- Rear support of a wafer dryer's chamber, held between the motor and the bowl's seal housing.
- Datum: the rotor axis at the motor's front face, seen from the front, x right, y up. The axis rises 10° to the front.
- The housing has a 75.94 mm boss and, on a 90 mm circle, four M5 threads at 45° to the vertical and four M4 threads turned 22.5° anticlockwise from them.
- The motor's 80 mm square flange is held by the M5 screws. The chamber must stay supported without the motor.
- Two rubber mounts, 25 mm across with M6 studs, stand at x = ±90 mm. Their level tops are 101.9 mm below and 9 mm behind the datum.
- M4 screws for cable clips at (±62, -15) and (0, 47.5), earth wire at (-52, -62).
- Load: at most half of an 80 kg machine, 390 N; motor torque peaks at 3.5 N·m.
- Damp air; no rust. 150 a year.

The plate must stand square to a sloping axis while its foot lies level. A single piece of 4.76 mm 304 does both: it is laser-cut and folded to an inside angle of 80°.

- **Bore:** 76 mm, cut after folding, so the bend can't move it. The housing's boss fits with 0.06 mm of play.
- **Two sets of screws:** the motor's M5 screws pass through 5.5 mm holes. Four countersunk M4 screws hold the plate to the housing by themselves, so the chamber keeps its support without the motor. Their heads are sunk 0.2 mm deeper than flush, so the motor's flange seats flat.
- **Foot:** 216 mm wide, bent rearward under the motor. It runs 16 mm past the stud holes and so covers the 25 mm mounts.
- **Strength:** each stud takes 195 N of weight, 27 mm from the upright. The motor's peak torque adds 3.5 / 0.18 = 19 N to one of them, which makes 214 N. If only a 36 mm strip works, 214 × 27 / (36 × 4.76² / 6) = 43 MPa, about a fifth of 304's yield strength of 205 MPa.
- **Upright:** it narrows towards the top, where the housing's and the motor's screws lie within 45 mm of the axis.

CAD program (OpenSCAD, mm):

```openscad
// Motor mount.

$fn = 96;

SLAB = 19.05;
PLATE = 4.76;
EASE = 0.6;
CLEAR = [[3, 3.4], [4, 4.5], [5, 5.5], [6, 6.6], [8, 9]];
DECK_Z = 580;
BASE_Z = DECK_Z + SLAB;
TILT = 10;
AXIS_Z = 691;  // the rotor axis rises toward the door from this height at the rear face
SIN = sin(TILT);
COS = cos(TILT);
MOTOR_FACE = 200;
MOTOR_SCREW_R = 45;
MOUNT_BORE_R = 38;
MOUNT_SCREW_SUNK = 0.2;
PLATE_Z = BASE_Z + PLATE;
MOUNT_H = 20;
MOUNT_Z = PLATE_Z + MOUNT_H;
REAR_MOUNT = [90, 188];
MOUNT_EARTH_AT = [-52, -62];
MOUNT_TIES = [[-62, -15], [0, 47.5], [62, -15]];  // on the motor mount
BEND_R = 6;  // inside the bend
eps = 0.01;

// A point of the chamber's frame, in the machine's.
function chamber(x, y, z) = [-x, z * COS - y * SIN, AXIS_Z + y * COS + z * SIN];

// The chamber's y at which its plane z meets a height of the machine.
function level(z, height) = (height - AXIS_Z - z * SIN) / COS;

function ring_of(radius, count, start = 0) =
    [for (k = [0 : count - 1]) radius * [cos(start + k * 360 / count), sin(start + k * 360 / count)]];

MOTOR_SCREWS = ring_of(MOTOR_SCREW_R, 4, 45);
MOUNT_SCREWS = ring_of(MOTOR_SCREW_R, 4, 67.5);

// The right half of an outline, completed by its mirror image.
function both_sides(points) =
    concat(points, [for (i = [len(points) - 1 : -1 : 0]) [-points[i].x, points[i].y, points[i].z]]);

function unit(v) = v / norm(v);

// The arc that rounds corner p between its neighbours a and b.
function arc(a, p, b, r) =
    let (
        u = unit(a - p),
        v = unit(b - p),
        half_angle = acos(u * v) / 2,
        centre = p + unit(u + v) * r / sin(half_angle),
        from = p + u * r / tan(half_angle) - centre,
        start = atan2(from.y, from.x),
        sweep = (180 - 2 * half_angle) * sign(u.y * v.x - u.x * v.y),
        steps = ceil($fn * abs(sweep) / 360)
    )
    [for (k = [0 : steps]) centre + r * [cos(start + sweep * k / steps), sin(start + sweep * k / steps)]];

// A polygon through (x, y, corner radius).
module outline(points) {
    n = len(points);
    xy = [for (p = points) [p.x, p.y]];
    polygon([
        for (i = [0 : n - 1])
            each points[i].z > 0
                ? arc(xy[(i + n - 1) % n], xy[i], xy[(i + 1) % n], points[i].z)
                : [xy[i]]
    ]);
}

module drill(places, d, depth) {
    for (p = places)
        translate([p.x, p.y, -eps])
            cylinder(h = depth + 2 * eps, d = d);
}

// Clearance holes for ISO 10642 screws, whose heads lie sunk under the face.
module countersink(places, d, depth, sunk = 0) {
    head_r = 1.12 * d + sunk;
    head_h = 0.62 * d + sunk;
    drill(places, lookup(d, CLEAR), depth);
    for (p = places)
        translate([p.x, p.y, -eps])
            cylinder(h = head_h + eps, r1 = head_r + eps * (head_r - d / 2) / head_h, r2 = d / 2);
}

// Chamfers the upper mouth of a hole.
module ease(z, d, width = EASE) {
    translate([0, 0, z - width - eps])
        cylinder(h = width + 2 * eps, r1 = d / 2 - eps, r2 = d / 2 + width + eps);
}

// In the chamber's frame, from the motor's face; its foot is bent level.
module motor_mount() {
    heel = level(MOTOR_FACE + PLATE, MOUNT_Z);
    foot = chamber(0, heel, MOTOR_FACE + PLATE).y - REAR_MOUNT[1];
    half = REAR_MOUNT[0] + 18;
    toe = [heel + (foot + 16) * SIN, PLATE - (foot + 16) * COS];

    difference() {
        intersection() {
            rotate([90, 0, 90])
                linear_extrude(2 * half + 2, center = true)
                    outline([
                        [56, PLATE, 0],
                        [heel, PLATE, BEND_R + PLATE],
                        [toe.x, toe.y, 0],
                        [toe.x + PLATE * COS, toe.y + PLATE * SIN, 0],
                        [heel + PLATE * COS / (1 - SIN), 0, BEND_R],
                        [56, 0, 0]
                    ]);
            translate([0, 0, -80])
                linear_extrude(90)
                    outline(both_sides([[half, heel - 5, 0], [half, heel + 22, 10], [48, 55, 15]]));
        }

        drill([[0, 0]], 2 * MOUNT_BORE_R, PLATE, $fn = 192);
        ease(PLATE, 2 * MOUNT_BORE_R, $fn = 192);
        countersink(MOUNT_SCREWS, 4, PLATE, MOUNT_SCREW_SUNK);  // these screws carry the bowl while the motor is off
        drill(MOTOR_SCREWS, lookup(5, CLEAR), PLATE);
        drill(concat([MOUNT_EARTH_AT], MOUNT_TIES), 4, PLATE);
        for (s = [-1, 1])
            translate([s * REAR_MOUNT[0], heel + foot * SIN, PLATE - foot * COS])
                rotate([TILT - 90, 0, 0])
                    drill([[0, 0]], lookup(6, CLEAR), PLATE);
    }
}

motor_mount();
```
